Each wing of a drone needs a rib to hold its thin skins in shape beside the aileron: two per aircraft, 120 a year.

Distances run forward from the trailing edge and up from the chord line, at the rib's outboard face.
- Inside of the skins: nose at 352.7, crest at 246.9 (37.6 up, 15.3 down), then 29.4 up and 12.0 down at 158.7. Elliptical ahead of the crest, parabolic to the last point, then straight to the trailing edge.
- Toward the root the wing grows.
- A 0.8 mm strip lines the nose for 12 mm.
- A 32 mm aluminium spar passes at 280, 10 up. The ASA skins must be free to grow along it.
- Cables need a 10 mm passage at 185.
- The aileron's hinge strip has its front face at 88.9 on the chord line, leaning 3.1° with its top aft.
- Air load in a turn: about 21 N.
- The bay can get damp.

With only 21 N to carry, this rib is there for shape and for glue area. Laser-cut plywood, 3 mm thick, gives both, and varnish keeps the damp out.

I draw the outline for the smaller, outboard face, 0.15 mm inside the skins for glue. The inboard edge then has slightly more glue, but the rib never lifts a skin. At the nose it steps back 1.1 mm for the strip and its two glue lines.

The spar's hole is 32.2 mm. The rib is bonded to the skins and not to the tube, so it can slide as they grow. Above and below that hole 9.4 and 8.3 mm of wood remain.

The 10 mm cable hole lies on the section's mean line. Four more holes, 14, 36, 24 and 16 mm across, take out weight and keep at least 8 mm from their neighbours. The tail is cut at the same 3.1° lean, to lie flat against the hinge strip.

The model, in build123d:

```python
"""Fourth wing rib."""

import math
from typing import NamedTuple
from build123d import *

BOND = 0.15  # glue line against a skin
SLOT_PLAY = 0.2  # round tabs, and round tubes in plywood
THIN_PLY = 3
THICK_PLY = 6
CREST, KNEE, HALF_THICKNESS = 0.3, 0.55, 0.075  # shares of the chord
WEDGE = 2 * HALF_THICKNESS / (2 - CREST - KNEE)  # slope of the straight part
SKIN = 0.9
NOSE_STRIP, NOSE_LAP = 0.8, 12  # a formed strip backs each leading edge


class Panel(NamedTuple):
    """A tapered surface along x, with its trailing edge on the x axis. Camber shifts thickness from the lower to the upper side."""

    root: float
    tip: float
    root_chord: float
    tip_chord: float
    spar_y: float
    lead_y: float
    spar_z: float = 0
    camber: float = 0

    def chord(self, x):
        return self.root_chord + (self.tip_chord - self.root_chord) * (abs(x) - self.root) / (self.tip - self.root)


WING = Panel(224, 1316, 465, 340, spar_y=-280, lead_y=-185, spar_z=10, camber=0.42)
PANEL_JOINT = 744  # the outer panel's spar is bonded into the inner one's here
TAILPLANE = Panel(0, 571, 250, 210, spar_y=-170, lead_y=-129)
OUTER_SPAR = (32, 0.8)
INNER_BAY = (PANEL_JOINT - WING.root - 1.5 * THICK_PLY - 2 * THIN_PLY) / 3
WING_RIBS = [*(WING.root + THICK_PLY + k * INNER_BAY + (k - 1) * THIN_PLY for k in (1, 2)), 863.5, 1194.5]
LEAD_D = 10  # cable hole in a rib
PLUG = (18, 9, 12)
SURFACE_CHORD = 80
HINGE_GAP = 0.8
HINGE_SPAR = 8
HORN = 25
ARM = 20
LINK = 56
SERVO_CASE = (35, 30, 12)
SERVO_AXIS = 8
LUG = 2
SERVO_Y, SERVO_Z = -LINK, ARM - HORN
SERVO_BAY_Y = SERVO_Y - SERVO_AXIS + SERVO_CASE[1] / 2
SERVO_RAIL = 2.5
SERVO_TAB = 8
POST_Y = 21


def plate(outline, thickness, both=False):
    with BuildPart() as part:
        with BuildSketch():
            add(outline)
        extrude(amount=thickness, both=both)
    return part.part


def quarter(start, corner, end):
    """Control points of a quarter ellipse from start to end."""
    return [Vector(point) + (Vector(corner) - Vector(point)) * pull for point, pull in ((start, 0), (start, 0.5523), (end, 0.5523), (end, 0))]


def aerofoil_points(panel, x, side, grow, end):
    """Nose, corner, crest, corner, knee and end of one side of the section at x, as y and z; grow counts from the skin's inside."""
    chord, share = panel.chord(x) - SKIN, 1 + side * panel.camber
    nose, top = -chord - grow, side * (HALF_THICKNESS * chord * share + grow)
    knee, tail = [(y, side * (grow - y * WEDGE * share)) for y in (chord * (KNEE - 1), end)]
    return (nose, 0), (nose, top), (chord * (CREST - 1), top), (chord * ((CREST + KNEE) / 2 - 1), top), knee, tail


def half_depth(panel, x, y):
    """Half the room between the skins at x, y."""
    chord = panel.chord(x) - SKIN
    along = 1 + y / chord
    if along < CREST:
        return HALF_THICKNESS * chord * math.sqrt(max(1 - (1 - along / CREST) ** 2, 0))
    if along < KNEE:
        return chord * (HALF_THICKNESS - WEDGE * (along - CREST) ** 2 / (KNEE - CREST) / 2)
    return -y * WEDGE


def mean_line(panel, x, y):
    return y, panel.camber * half_depth(panel, x, y)


def aerofoil_side(panel, x, side, grow, end):
    nose, nose_corner, crest, rear_corner, knee, tail = aerofoil_points(panel, x, side, grow, end)
    with BuildLine() as line:
        Bezier(*quarter(nose, nose_corner, crest))
        Bezier(crest, rear_corner, knee)
        Line(knee, tail)
    return line.edges()


def aerofoil(panel, x, grow, end):
    with BuildSketch() as section:
        with BuildLine():
            for side in (1, -1):
                add(aerofoil_side(panel, x, side, grow, end))
            Line(*(aerofoil_points(panel, x, side, grow, end)[-1] for side in (1, -1)))
        make_face()
    return section.sketch


def hinge_tilt(panel):
    return math.degrees(math.atan(WEDGE * (1 + panel.camber)) - math.atan(WEDGE * (1 - panel.camber))) / 2


HINGED_END = -SURFACE_CHORD - HINGE_GAP


def both_sides(x, *rest):
    return [(x, *rest), (-x, *rest)]


def sweep_of(panel):
    return math.atan((panel.root_chord - panel.tip_chord) / (panel.tip - panel.root))


def nose_section(panel, x, depth):
    """The front of the section at x, an even depth inside the skins."""
    chord, angles, points = panel.chord(x) - SKIN, range(-60, 61, 4), []
    for angle in map(math.radians, angles):
        long, short = CREST * chord, HALF_THICKNESS * chord * (1 + math.copysign(1, angle) * panel.camber)
        inward = Vector(short * math.cos(angle), -long * math.sin(angle)).normalized()
        points.append(Vector(long * (1 - math.cos(angle)) - chord, short * math.sin(angle)) + inward * depth)
    with BuildSketch() as section:
        with BuildLine():
            Spline(*points)
            Line(points[-1], points[0])
        make_face()
    return section.sketch


def rib_outline(panel, x, spar, end=HINGED_END, hinged=False, servo=False, holes=(), lead=True, lighten=True):
    """The section that fits under the skins at x. The nose strip passes all but the end ribs. A hinged rib ends at the hinge spar; a servo rib takes the servo frame's tabs."""
    round_holes = [*holes, (panel.spar_y, panel.spar_z, spar[0] + SLOT_PLAY)]
    if lead and not (servo and panel is TAILPLANE):
        round_holes.append((*mean_line(panel, x, panel.lead_y), LEAD_D))
    taken = [*round_holes, (panel.lead_y, 0, PLUG[0]), (SERVO_BAY_Y - SURFACE_CHORD, 0, 60 * servo)]
    for y in range(round(-panel.chord(x)) + 20, -104, 2) if lighten else ():
        d = 2 * round(half_depth(panel, x, y)) - 16
        if d >= 14 and all(abs(y - other) > (d + size) / 2 + 8 for other, _, size in taken if size):
            taken.append((*mean_line(panel, x, y), d))
            round_holes.append(taken[-1])
    with BuildSketch() as relief:
        with Locations((SKIN - panel.chord(x), 0)):
            Rectangle(2 * (NOSE_LAP / math.cos(sweep_of(panel)) + 1), 80)
        add(nose_section(panel, x, 2 * BOND + NOSE_STRIP), mode=Mode.SUBTRACT)
    with BuildSketch() as outline:
        add(aerofoil(panel, x, -BOND, end))
        if panel.root + THICK_PLY < x < panel.tip:
            add(relief.sketch, mode=Mode.SUBTRACT)
        for y, z, d in round_holes:
            with Locations((y, z)):
                Circle(d / 2, mode=Mode.SUBTRACT)
        with Locations(Rot(0, 0, -hinge_tilt(panel)) * Pos(-SURFACE_CHORD, 0)):
            if hinged:
                with Locations((-HINGE_GAP - HINGE_SPAR, 0)):
                    Rectangle(40, 60, align=(Align.MIN, Align.CENTER), mode=Mode.SUBTRACT)
            if servo:
                with Locations((SERVO_BAY_Y, SERVO_Z)):
                    Circle(3.5, mode=Mode.SUBTRACT)
                    with Locations(*both_sides(POST_Y, (LUG + SERVO_RAIL) / 2)):
                        Rectangle(SERVO_TAB + 0.3, SERVO_RAIL + 0.3, mode=Mode.SUBTRACT)
    return outline.sketch


def rib(panel, x, spar, thick=THIN_PLY, **features):
    """x is its inboard face; the outboard one is the smaller."""
    return plate(rib_outline(panel, x + thick, spar, **features), thick)


result = rib(WING, WING_RIBS[3], OUTER_SPAR, hinged=True)
```
